On the front of a robot's aluminium mast we want one cover that carries the emergency stop and a lit oval. Heights are from the floor.

The mast's flat face is 120 wide. It has 3.4 mm holes at 720, 895 and 1,035, each 20 to either side of the middle, reached from behind, and a 26 mm hole at 1,068 for the switch's tail. An oval LED board, 2 mm thick, lies on the face. It is a band from 32 to 40 mm round the vertical line from 890 to 1,068. A diffuser ring of the same plan must sit above it, held in the cover.

The stop switch, at 1,068, needs the standard 22.3 mm hole with a 3.2 mm key notch. Its nut is 27 across flats and is turned with a socket. A fist may hit it with 300 N. Project less than 15 mm, between 650 and 1,140. 1,500 a year.

The light's band is a closed loop, so its slot cuts the middle of the cover loose. That drives the design. Eight small ties bridge the slot behind the diffuser and give it a seat, and four of the six screw bosses stand on the island itself.

I mould it in ABS, 2.5 mm thick. The oval is 112 wide at the mast, inside the 120 mm flat, and stands 10 mm proud with sloping sides. It runs from 676 to 1,124 mm up. The bosses take tapping screws from inside the mast, so none show. Two thin pins bear on the mast between them.

Round the stop switch a collar, 42 inside and 45 outside, reaches back to the mast. It takes 300 N at 1.5 MPa, so the blow goes straight to the mast, and a socket for the nut fits inside it.

The model, in build123d:

```python
"""Mast panel."""

import functools
import math
from build123d import *

COVER_WALL = 2.5
COLUMN = (160, 52)
COLUMN_Y = 225
MAST_FRONT = -COLUMN_Y - COLUMN[1] / 2
OVAL_ZS, OVAL_R, OVAL_RISE = (732, 1068), (56, 47), 10
HALO_ZS, HALO_R = (890, 1068), (40, 32)
STOP_Z = 1068
OVAL_SCREWS = [(x, z) for z in (720, 895, 1035) for x in (20, -20)]
OVAL_PINS = [(0, 790), (0, 965)]  # bear on the mast between the screws
STOP_SUPPORT = (42, 45.6)  # a collar that takes a blow on the button to the mast, wide enough for a socket on the nut
STOP_HOLE, STOP_KEY = 22.3, (3.2, 24.1)  # IEC 60947-5-1 panel hole with its key notch
TAPPING_PILOT = 2.3
FAR = 400


def pair(x, y):
    return [(x, y), (-x, y)]


def four(x, y):
    return [(x, y), (-x, y), (-x, -y), (x, -y)]


def moved(points, dx=0, dy=0):
    return [(x + dx, y + dy) for x, y in points]


def tan(degrees):
    return math.tan(math.radians(degrees))


def facing_front(y):
    """The plane at y whose coordinates are (x, z) and whose normal points forward."""
    return Plane.XZ.offset(-y)


def hull(points, r):
    """The outline at distance r round a point, a line or a convex polygon given anticlockwise."""
    if len(points) == 1:
        return Wire([Edge.make_circle(r, Plane(points[0]))])
    corners = [Vector(*p) for p in points]
    ways = [(b - a).normalized() for a, b in zip(corners, corners[1:] + corners[:1])]
    edges = []
    for k, corner in enumerate(corners):
        before, after = ways[k - 1], ways[k]
        start, end = Vector(before.Y, -before.X) * r, Vector(after.Y, -after.X) * r
        edges.append(Edge.make_three_point_arc(corner + start, corner + (before - after).normalized() * r, corner + end))
        edges.append(Edge.make_line(corner + end, corners[(k + 1) % len(corners)] + end))
    return Wire(edges)


def taper(plane, *sections):
    """A drafted body through sections (height above the plane, points, radius round them)."""
    return Solid.make_loft([plane.offset(h) * hull(points, r) for h, points, r in sections], ruled=True)


def peg(plane, at, h0, d0, h1, d1):
    """A drafted round boss or pin, from h0 to h1 above the plane."""
    return taper(plane, (h0, [at], d0 / 2), (h1, [at], d1 / 2))


def prism(plane, points, h0=-FAR, h1=FAR):
    return Solid.extrude(plane.offset(h0) * Face(Wire.make_polygon(points)), plane.z_dir * (h1 - h0))


def drills(plane, points, d, depth):
    """Holes that enter through the plane."""
    return [Solid.make_cylinder(d / 2, depth, Plane(plane.from_local_coords(p), z_dir=-plane.z_dir)) for p in points]


def mast_panel_body(t):
    core, slope = [(0, z) for z in OVAL_ZS], (OVAL_R[0] - OVAL_R[1]) / OVAL_RISE
    inward = t * math.hypot(1, slope)
    return taper(facing_front(MAST_FRONT), (-t, core, OVAL_R[0] - inward + t * slope), (OVAL_RISE - t, core, OVAL_R[1] - inward + t * slope))


def halo(h0, h1, play=0, draft=1):
    """The oval band of the light, from h0 to h1 before the mast's face."""
    core, lean, face = [(0, z) for z in HALO_ZS], (h1 - h0) * tan(draft), facing_front(MAST_FRONT)
    return taper(face, (h0, core, HALO_R[0] - play), (h1, core, HALO_R[0] - play + lean)) - taper(face, (h0, core, HALO_R[1] + play), (h1, core, HALO_R[1] + play - lean))


def halo_slot():
    return halo(OVAL_RISE - COVER_WALL, OVAL_RISE + 1)


@functools.cache
def make_mast_panel():
    face, under = facing_front(MAST_FRONT), OVAL_RISE - COVER_WALL
    middle = sum(HALO_R) / 2
    spots = [(s * middle, HALO_ZS[0] + k * (HALO_ZS[1] - HALO_ZS[0]) / 3) for s in (1, -1) for k in range(4)]
    with BuildPart() as panel:
        add(mast_panel_body(0))
        add(mast_panel_body(COVER_WALL), mode=Mode.SUBTRACT)
        add([taper(face, (under - 2.5, moved(pair(7, 0), *p), 1), (under + 0.5, moved(pair(7, 0), *p), 1.2)) for p in spots])  # ties under the light
        add(halo_slot(), mode=Mode.SUBTRACT)
        add([peg(face, p, 0, 6, under + 0.5, 6.3) for p in OVAL_SCREWS] + [peg(face, p, 0, 2.6, under + 0.5, 2.9) for p in OVAL_PINS])
        add(peg(face, (0, STOP_Z), 0, STOP_SUPPORT[1] - 0.3, under + 0.5, STOP_SUPPORT[1]) - peg(face, (0, STOP_Z), 0, STOP_SUPPORT[0] + 0.3, under + 0.5, STOP_SUPPORT[0]))
        add([peg(face, p, -0.1, TAPPING_PILOT + 0.05, under + 0.5, TAPPING_PILOT - 0.1) for p in OVAL_SCREWS], mode=Mode.SUBTRACT)
        add(drills(face.offset(OVAL_RISE), [(0, STOP_Z)], STOP_HOLE, 4), mode=Mode.SUBTRACT)
        add(prism(face, moved(four(STOP_KEY[0] / 2, STOP_KEY[1] - STOP_HOLE), 0, STOP_Z + STOP_HOLE / 2), under, OVAL_RISE), mode=Mode.SUBTRACT)
    return panel.part


result = make_mast_panel()
```
